A robot's dust box, with a water chamber at each side, needs a permanent lid. Sizes in mm; x from the centreline, y rearward, heights from the floor.

- Box: rim at 70, x ±77.6, y 1.3 to 56.7. Front inlet notch 48 wide, open from 32; the lid closes it down to 52. The rear seal opening, x ±67, y 52 to 55.4, leans forward 0.5° and needs its top edge at 63.8.
- Chambers: corners (30, 3.9), (75, 3.9), (75, 44), (42, 44), mirrored; the mouths are 0.6 larger all round. They must be watertight.
- Runners: the robot's side walls, tops at 69.9, start at x 78; guides above end at 72.3.
- Fan unit behind: a pocket x ±7.2, y 71.9 to 80.7, floor 68.9, behind a shelf at 70.4, to catch in.
- Per chamber: a 12 filler plug at (58, 24), tab 13.5 ahead, strap stud 13 behind; a 4 vent valve at (41, 12).

Suction 1500 Pa; 60,000 a year.

The lid seals water for the product's life, so it is welded to the box. I mould it in polycarbonate, which also takes the bending of a sprung catch.

The plate is 2 mm thick and reaches x ±80, so its edges serve as the drawer's runners. A 2 mm deep rib fits into each chamber's mouth and melts there as a shear joint. A tongue in front closes the inlet's top, and a bar at the rear completes the seal frame. The bar is set forward to suit the frame's lean, but its own rear face tapers the other way for the mould; that puts it 0.05 mm out at most, which a soft seal takes up.

The catch is a tongue 1.5 mm thick that reaches 15.6 mm past the lid to its hook. The radii at its root leave 14.9 mm of that to bend. The hook is 1.35 mm deep, so lifting it strains the root by 1.5 x 1.5 x 1.35 / 14.9² = 1.4 %. That holds for a rounded root only: in sharp corners polycarbonate cracks under repeated bending. So the tongue meets the plate in radii of 0.6 mm, underneath and at both sides.

Each plug lies in a recess 1.8 mm deep, so that it doesn't rub when the drawer slides. A scoop under its tab makes room for a fingertip. The vent valves have sunk seats of their own.

The model, in CadQuery:

```python
"""Dust box lid."""

import cadquery as cq
from math import radians, tan

WALL = 2
DRAFT, DEEP = 1, 0.6  # degrees: usual, and on tall walls
BELLY_Z = 11
INLET_X, INLET_Z = 24, (32, 52)
DRAWER_X = 77
DRAWER_FRONT = 1.9
LID_Z = 70
FLANGE_X = 80
HINGE_Y = 56.5
TANK = [(30, DRAWER_FRONT + WALL), (DRAWER_X - WALL, DRAWER_FRONT + WALL), (DRAWER_X - WALL, 44), (42, 44)]  # one of two chambers of 85 ml
FILL, FILL_D, PLUG_TAB, PLUG_ANCHOR, PLUG_SEAT = (58, 24), 12, 13.5, 13, 1.8
VALVE, VALVE_D = (41, 12), 4  # each chamber breathes through a valve in the lid, above the water
BOX_FRAME = (52, 55.4)
FRAME_X = 67
FRAME_Z = (23, 63.8)
SEAL_LEAN = 0.5
CATCH_W = 14
CATCH_Y = 72
CATCH_R = 0.6  # at the catch's root, which would crack from sharp corners


def both(points):
    """The points and their mirror images across x = 0, in order round an outline."""
    return [*points, *[(-x, y) for x, y in reversed(points)]]


def lean(height, draft):
    return height * tan(radians(draft))


def block(x0, x1, y0, y1, z0, z1, draft=DRAFT, r=0):
    """A block that has the given size at z0 and narrows toward z1 by the draft."""
    sketch = cq.Sketch().rect(x1 - x0, y1 - y0)
    if r:
        sketch = sketch.vertices().fillet(r)
    plane = cq.Workplane("XY", origin=((x0 + x1) / 2, (y0 + y1) / 2, z0))
    return plane.placeSketch(sketch).extrude(z1 - z0, taper=draft)


def discs(d, places, z0, z1):
    """Round pegs that have the diameter at z0 and narrow toward z1 by the draft."""
    return cq.Workplane("XY", origin=(0, 0, z0)).pushPoints(places).circle(d / 2).extrude(z1 - z0, taper=DRAFT)


def seal_face(y, z):
    """Where the seal frame's face lies at a height: it leans forward from its foot at BELLY_Z."""
    return y - lean(z - BELLY_Z, SEAL_LEAN)


top, fills, valves = LID_Z + WALL, both([FILL]), both([VALVE])

# The plate and the catch's tongue in one outline, rounded where they meet
rear = HINGE_Y - 0.1
points = both([(FLANGE_X, DRAWER_FRONT - 0.6), (FLANGE_X, rear), (CATCH_W / 2, rear), (CATCH_W / 2, CATCH_Y + 5)])
plate = (
    cq.Sketch()
    .polygon([*points, points[0]])
    .vertices(cq.selectors.BoxSelector((-CATCH_W, rear - 1, -1), (CATCH_W, rear + 1, 1)))
    .fillet(CATCH_R)
)
part = cq.Workplane("XY", origin=(0, 0, top)).placeSketch(plate).extrude(-WALL, taper=DRAFT)
part = part.union(block(-INLET_X + 0.1, INLET_X - 0.1, DRAWER_FRONT - 0.5, DRAWER_FRONT + WALL, LID_Z, INLET_Z[1], DEEP))
lintel = [seal_face(y, FRAME_Z[1]) for y in BOX_FRAME]
part = part.union(block(-FRAME_X - 0.35, FRAME_X + 0.35, *lintel, LID_Z, FRAME_Z[1], SEAL_LEAN))

# shear joints, drawn as welded; their 0.3 of melt is left out
rim = cq.Workplane("XY", origin=(0, 0, LID_Z)).polyline(TANK).close().offset2D(0.6, "intersection").extrude(-2, taper=3)
rim = rim.cut(
    cq.Workplane("XY", origin=(0, 0, LID_Z - 2))
    .polyline(TANK)
    .close()
    .offset2D(lean(2, 3) - 0.85, "intersection")
    .extrude(2, taper=3)
)
part = part.union(rim).union(rim.mirror("YZ"))

# thins the tongue to 1.5, with a round root underneath
y0, y1, z0, z1 = HINGE_Y, CATCH_Y + 8, LID_Z - 5, top - 1.5
part = part.cut(
    cq.Workplane("XY")
    .box(2 * CATCH_W, y1 - y0, z1 - z0)
    .edges("|X")
    .fillet(CATCH_R)
    .translate((0, (y0 + y1) / 2, (z0 + z1) / 2))
)
part = part.union(
    cq.Workplane("XY", origin=(0, CATCH_Y, top - 1.5))
    .moveTo(0, 1.5)
    .rect(12, 3)
    .workplane(offset=-1.35)
    .moveTo(0, 0.41)
    .rect(11.8, 0.78)
    .loft(ruled=True)
)

# Each plug lies in a recess, with a scoop for the finger under its tab
front, floor = TANK[0][1] + 0.3, top - PLUG_SEAT
for x, y in fills:
    part = (
        part.union(block(x - 10.2, x + 10.2, front, TANK[2][1] - 0.3, LID_Z, floor - 1.8))
        .union(block(x - 7.6, x + 7.6, front + 0.2, y - 6.8, floor - 1.8, floor - 3.8))
        .union(discs(FILL_D + 3.2, [(x, y)], floor - 1.8, LID_Z - 4))
        .cut(block(x - 8.6, x + 8.6, y - PLUG_TAB - 4.2, y + PLUG_ANCHOR + 3.5, top, floor, r=2.5))
        .cut(block(x - 6, x + 6, y - PLUG_TAB - 4, y - 8.6, floor, floor - 2.2, r=1.5))
    )
    hole = (
        cq.Workplane("XZ", origin=(x, y, 0))
        .polyline([(0, floor), (FILL_D / 2 + 0.3, floor), (FILL_D / 2, floor - 0.5), (FILL_D / 2 - 0.04, LID_Z - 4), (0, LID_Z - 4)])
        .close()
        .revolve(360, (0, 0), (0, 1))
    )
    part = part.cut(hole).cut(discs(3, [(x, y + PLUG_ANCHOR)], floor, LID_Z - 4))

part = (
    part.union(discs(VALVE_D + 5, valves, LID_Z, LID_Z - 1))
    .cut(discs(VALVE_D + 2.6, valves, top, top - 1))
    .cut(discs(VALVE_D - 0.2, valves, top - 1, LID_Z - 1))
)

result = part
```
